This part shuts the encoder end of a servo motor against cutting fluid, to IP67, and carries the feedback socket. Measure from the housing's rear face (z 0, rearward) and the shaft axis (y up).
- Housing: 59.7 mm square, its four corners cut away beyond x ±19.2, y ±19.2 with an R5.5 inside corner; M3 threads at x ±27, y ±16. M5 mounting screws on a 70 mm circle need a clear way past the corners.
- Rear shield: a round pilot of 51.4 mm stands out to z 3.5 and can centre the part. A 53 x 1.5 O-ring lies at the joint, between the shield and the housing's 56 mm bore; the part must press it with a flat face.
- Encoder: 46 mm board, its plug to z 13.4, wires to z 17.6.
- Socket: plate 20 x 39 mm lying at y 29.1, centred at z 11; 11.8 mm spigot, 2.2 long; 12 x 1.5 O-ring; four 2.5 mm thread-forming screws on 13.4 x 33.4, reaching 6 mm deep.
- Room: to z 22.
- About 100 °C; 20,000 a year.

The cover bears no machine load but has many details, so it is moulded, in flame-retardant PBT with glass, which stands 100 °C and holds thread-forming screws.

It is 21 mm long with a 2 mm end, so 19 mm inside clears the wires by 1.4 mm. The room is 53 mm across. Four lands beside the screw recesses reach in to the shield's pilot and centre the cover with about 0.1 mm of play on each side.

The M3 screws hold 4.5 mm ears at the front edge. Behind them the corners are recessed by R4 for the heads, and the outline follows the housing's reliefs, so the M5 screws stay reachable.

A slide in the mould forms the top: a 12 mm port, an O-ring seat 1.15 mm deep that squeezes the 1.5 mm ring by 0.35, and four screw holes 2.1 mm across and 6.8 deep. Pockets under the plate and in the lower corners take out thick plastic that would sink.

The model, in FreeCAD:

```python
"""Encoder cover."""

import math

import FreeCAD as App
import Part
from FreeCAD import Vector

FLANGE_T = 6
TIE_PITCH, TIE_HOLE = (54, 32), 3.4                 # M3 screws at both ends of the body
BODY_W, BODY_L, BODY_EDGE_R = 59.7, 84, 1.2
BODY_FLAT, CORNER_RELIEF_R = 38.4, 5.5              # the reliefs clear the M5 mounting bolts
BODY_TOP, SEAM_AT = BODY_W / 2, FLANGE_T + BODY_L
BODY_BORE = 56
MOULD_DRAFT, ROOT_R = 1, 0.3                        # of the moulded pieces
COVER_L, COVER_EAR, COVER_TOP, COVER_DRAFT, RECESS_R = 21, 4.5, 29.1, 0.5, 4
COVER_ROOM_D, COVER_END_T, COVER_WALL = 53, 2, 1.6
EAR_CORE_PITCH, EAR_CORE_D = (55.2, 21.4), 1.5      # four holes that core the ears' roots
TOP_POCKET, TOP_POCKET_PITCH, TOP_BOSS_R = (17.4, 7.6, 8), 27.2, 2.6        # under the socket's plate
LOW_POCKET = (7.5, 8, 18)                           # in the two lower corners
COVER_PORT_D, COVER_PILOT_HOLE, COVER_PILOT_DEPTH = 12, 2.1, 6.8
PORT_RING_SEAT = (15.8, 1.15)
SIGNAL_AT = 101
PLATE_PITCH = (13.4, 33.4)


def corners(pitch):
    return [(i * pitch[0] / 2, j * pitch[1] / 2) for i, j in ((1, 1), (-1, 1), (-1, -1), (1, -1))]


TIE_SPOTS = corners(TIE_PITCH)


def smooth_wire(arcs, z, inset):
    """Counterclockwise arcs (x, y, radius) joined by tangents; a hollow arc has a negative radius."""
    following = arcs[1:] + arcs[:1]
    headings = []
    for (x1, y1, r1), (x2, y2, r2) in zip(arcs, following):
        dx, dy = x2 - x1, y2 - y1
        headings.append(math.atan2(dy, dx) - math.asin(round((r2 - r1) / math.hypot(dx, dy), 12)))
    edges = []
    for i, (x, y, r) in enumerate(arcs):
        r -= inset
        start, end = math.degrees(headings[i - 1]), math.degrees(headings[i])
        if r > 0:
            angles = start - 90, end - 90
        else:
            angles = end + 90, start + 90
        edges.append(Part.makeCircle(abs(r), Vector(x, y, z), Vector(0, 0, 1), *angles))
        # The straight piece to the next arc, unless the two arcs touch
        s, c = math.sin(headings[i]), math.cos(headings[i])
        x2, y2, r2 = following[i]
        r2 -= inset
        p1 = Vector(x + r * s, y - r * c, z)
        p2 = Vector(x2 + r2 * s, y2 - r2 * c, z)
        if p1.distanceToPoint(p2) > 1e-5:
            edges.append(Part.makeLine(p1, p2))
    return Part.Wire(edges)


def drafted(arcs, height, angle, base=0):
    """The outline at z = 0 raised to height; its sides lean in by angle. The solid starts at base."""
    lean = math.tan(math.radians(angle))
    return Part.makeLoft([smooth_wire(arcs, z, z * lean) for z in (base, height)], True, True)


def round_top(solid, z, radius):
    """Fillet all edges of the top face, which is at z."""
    return solid.makeFillet(radius, [e for e in solid.Edges if e.BoundBox.ZMin > z - 0.01])


def rounded_rectangle(x, y, width, length, radius):
    return [(x + i, y + j, radius) for i, j in corners((width - 2 * radius, length - 2 * radius))]


def body_outline(recessed=False):
    """The square with relieved corners; recessed: with room for the heads of the cover screws."""
    edge = BODY_TOP - BODY_EDGE_R
    side = BODY_FLAT / 2 - BODY_EDGE_R
    relief = BODY_FLAT / 2 + CORNER_RELIEF_R
    if recessed:
        x, y = TIE_SPOTS[0]
        nose_x = x - RECESS_R - BODY_EDGE_R
        nose_y = relief - math.sqrt((CORNER_RELIEF_R + BODY_EDGE_R) ** 2 - (relief - nose_x) ** 2)
        quarter = [(edge, y - RECESS_R - BODY_EDGE_R, BODY_EDGE_R), (x, y, -RECESS_R), (nose_x, nose_y, BODY_EDGE_R)]
    else:
        quarter = [(edge, side, BODY_EDGE_R)]
    quarter += [(relief, relief, -CORNER_RELIEF_R), (side, edge, BODY_EDGE_R)]
    return (quarter + [(-x, y, r) for x, y, r in reversed(quarter)]
            + [(-x, -y, r) for x, y, r in quarter] + [(x, -y, r) for x, y, r in reversed(quarter)])


def cover_room():
    """The round room for the encoder; four lands at the screw recesses centre the cover on the shield."""
    room_r, land_r, blend_r = COVER_ROOM_D / 2, RECESS_R + COVER_WALL - 0.05, 3
    reach = math.hypot(*TIE_SPOTS[0])
    blend_at = room_r - blend_r
    spread = math.acos((reach ** 2 + blend_at ** 2 - (land_r + blend_r) ** 2) / (2 * reach * blend_at))
    mouth = []
    for x, y in TIE_SPOTS:
        a = math.atan2(y, x)
        mouth += [(0, 0, room_r),
                  (blend_at * math.cos(a - spread), blend_at * math.sin(a - spread), blend_r),
                  (x, y, -land_r),
                  (blend_at * math.cos(a + spread), blend_at * math.sin(a + spread), blend_r)]
    height = COVER_L - COVER_END_T
    return round_top(drafted(mouth, height, COVER_DRAFT), height, 0.8)


def cover_top_cores():
    """What the mould's slide forms in the top: port, O-ring seat, screw holes and two pockets."""
    # x runs along the cover, z down into it
    top = App.Placement(Vector(0, COVER_TOP, SIGNAL_AT - SEAM_AT),
                        App.Rotation(Vector(0, 0, 1), Vector(-1, 0, 0), Vector(0, -1, 0), "ZXY")).toMatrix()
    bosses = [drafted(rounded_rectangle(x, y, 4 * TOP_BOSS_R, 4 * TOP_BOSS_R, TOP_BOSS_R), TOP_POCKET[2], -MOULD_DRAFT)
              for x, y in corners([p + 2 * TOP_BOSS_R for p in PLATE_PITCH])]
    inside = Part.makeCylinder(COVER_ROOM_D / 2 + COVER_WALL, 2 * COVER_L, Vector(0, 0, -COVER_L))
    cores = []
    for y in (-TOP_POCKET_PITCH / 2, TOP_POCKET_PITCH / 2):
        pocket = drafted(rounded_rectangle(0, y, *TOP_POCKET[:2], 0.8), TOP_POCKET[2], MOULD_DRAFT)
        cores.append(pocket.cut(bosses).transformed(top).cut(inside))
    port_r = COVER_PORT_D / 2
    port = Part.makeCone(port_r, port_r - 5 * math.tan(math.radians(MOULD_DRAFT)), 5)
    seat = Part.makeCylinder(PORT_RING_SEAT[0] / 2, PORT_RING_SEAT[1])
    cores.append(port.fuse(seat).transformed(top))
    for x, y in corners(PLATE_PITCH):
        cores.append(Part.makeCylinder(COVER_PILOT_HOLE / 2, COVER_PILOT_DEPTH, Vector(x, y, 0)).transformed(top))
    return cores


def low_pocket():
    """The pocket in the lower corner at +x."""
    r = 0.7
    ring_r = BODY_BORE / 2 + 0.2
    right = BODY_FLAT / 2 - COVER_WALL - r
    left = BODY_FLAT / 2 - COVER_WALL - LOW_POCKET[0] + r
    low = COVER_WALL - BODY_TOP + r
    outline = [(left, low, r), (right, low, r),
               (right, -math.sqrt((ring_r + r) ** 2 - right ** 2), r),
               (0, 0, -ring_r),
               (left, -math.sqrt((ring_r + r) ** 2 - left ** 2), r)]
    return round_top(drafted(outline, LOW_POCKET[2], COVER_DRAFT), LOW_POCKET[2], ROOT_R)


cover = round_top(drafted(body_outline(recessed=True), COVER_L, COVER_DRAFT, COVER_EAR), COVER_L, 0.4)
cover = cover.fuse(drafted(body_outline(), COVER_EAR, COVER_DRAFT)).removeSplitter()
cover = cover.cut(Part.makeBox(2 * BODY_W, BODY_W, 2 * COVER_L, Vector(-BODY_W, COVER_TOP, -COVER_L / 2)))
cover = cover.cut(cover_room())
for core in cover_top_cores():
    cover = cover.cut(core)
# The two lower corners are cored outside the O-ring
pocket = low_pocket()
cover = cover.cut([pocket, pocket.mirror(Vector(0, 0, 0), Vector(1, 0, 0))])
cover = cover.cut([Part.makeCylinder(TIE_HOLE / 2, COVER_EAR, Vector(x, y, 0)) for x, y in TIE_SPOTS])
cover = cover.cut([Part.makeCylinder(EAR_CORE_D / 2, COVER_EAR - 1.2, Vector(x, y, 0)) for x, y in corners(EAR_CORE_PITCH)])

result = cover
Part.show(result)
```
